This is the fixed axle of a hub motor in a warehouse robot's drive wheel. The wheel turns round it; the axle never turns. Measure z outward from the tyre's inner face, in mm.

- Clamp: a channel from z = −63 to −23, 16.04 wide across the axle's round sides. Its floor and a screwed cap grip two level flats 13 apart.
- Brake: a bore with the same flats, from −22.9 to −14.
- Shaft seal for a 17 shaft, −10 to −3.
- Two 6003 bearings (17 bore, 10 wide), from z = 4 and about 40. Their turning outer rings are pressed into the hub.
- Stator: 20 bore, z = 24 to 39, with a 6 x 6 x 14 key.

Seal and inner bearing come on from the clamp's end, stator and outer bearing from the other. Three 2.2 leads and one of 2.5 run from the motor, between inner bearing and stator, out at the clamp's end.

Wheel load is 400 N at z = 25 with shock, and torque 12 N m. We build 400 a year.

Everything goes on from one end or the other, the stator with a press onto a 20.02 mm seat, so the diameters step up from both ends to a 22 mm collar between inner bearing and stator. The neck is 16 mm, to pass the seal and bearing. A short cone leads the seal's lip up to 17.

The inner rings stand still under the load, so their seats are ground to 16.99 mm and the rings slide on without force through the balls.

The leads use a 9 mm bore from the clamp's end, which meets an 8 mm cross hole at z = 19. That hole lies within the collar, where there is most metal. The flats run from the end to z = −14 and take the torque for both clamp and brake.

The weakest place is the flatted, bored neck at the clamp's edge: 400 x 48 / 297 mm³ = 65 MPa in bending. The 12 N m add 12,000 / (2 x 115 mm² x 2 mm) = 26 MPa of shear in the 2 mm wall between flat and bore, which makes 79 MPa together. The keyway's side takes 1,200 N on 8 x 3 mm, 50 MPa. 42CrMo4 leaves a wide reserve for harder blows. The axle is turned, milled, ground and blackened.

CAD program (CadQuery, mm):

```python
"""Axle."""

import cadquery as cq

SIDES = (1, -1)  # +y and -y
BEARING = (17, 35, 10)  # 6003, sealed, C3
BEARING_SHAFT = BEARING[0] - 0.01
INNER_BEARING_Z = 4
OUTER_BEARING_Z = 40
SEAL_Z = -10
AXLE_END, AXLE_D, AXLE_FLATS, AXLE_BORE, AXLE_PORT_Z = -63, 16, 13, 9, 19
AXLE_PORT_D = 8
COLLAR_D, STATOR_SEAT_D, STATOR_SEAT_Z = 22, 20, 24
FLAT_Z = -14
KEY, KEY_Z, KEY_DEEP = (6, 6, 14), 32, 3.5  # DIN 6885


def facing_back(y, z=0.0, x=0.0):
    return cq.Workplane(cq.Plane((x, y, z), (-1, 0, 0), (0, 1, 0)))


def turned(points):
    """A solid revolved about Z from the (radius, z) corners of its half section."""
    return cq.Workplane("XZ").polyline(points).close().revolve(360, (0, 0), (0, 1))


def axle_halves():
    """The axle's outline from each end to its collar. The seal rides up a shallow cone."""
    end, shaft, seat, collar, lead = AXLE_D / 2, BEARING_SHAFT / 2, STATOR_SEAT_D / 2 + 0.01, COLLAR_D / 2, 0.5
    inner, outer, tip = INNER_BEARING_Z + BEARING[2], OUTER_BEARING_Z, OUTER_BEARING_Z + BEARING[2]
    return ([(end - lead, AXLE_END), (end, AXLE_END + lead), (end, SEAL_Z - 1.5), (shaft, SEAL_Z), (shaft, inner), (collar, inner)],
            [(shaft - lead, tip), (shaft, tip - lead), (shaft, outer), (seat - lead, outer), (seat, outer - lead), (seat, STATOR_SEAT_Z), (collar, STATOR_SEAT_Z)])


inner, outer = axle_halves()
axle = (
    turned([(0, AXLE_END), *inner, *outer[::-1], (0, outer[0][1])])
    # way for the leads
    .copyWorkplane(cq.Workplane("XY", origin=(0, 0, AXLE_END)))
    .circle(AXLE_BORE / 2)
    .cutBlind(AXLE_PORT_Z - AXLE_END)
    .copyWorkplane(cq.Workplane("XZ", origin=(0, 0, AXLE_PORT_Z)))
    .circle(AXLE_PORT_D / 2)
    .extrude(COLLAR_D, both=True, combine="cut")
    .copyWorkplane(cq.Workplane("XY", origin=(0, 0, AXLE_END)))
    .pushPoints([(0, s * (AXLE_FLATS / 2 + 2)) for s in SIDES])
    .rect(AXLE_D, 4)
    .cutBlind(FLAT_Z - AXLE_END)
    .copyWorkplane(facing_back(STATOR_SEAT_D / 2 - KEY_DEEP, KEY_Z))
    .slot2D(KEY[2], KEY[0], 90)
    .cutBlind(KEY[1])
)

result = axle
```
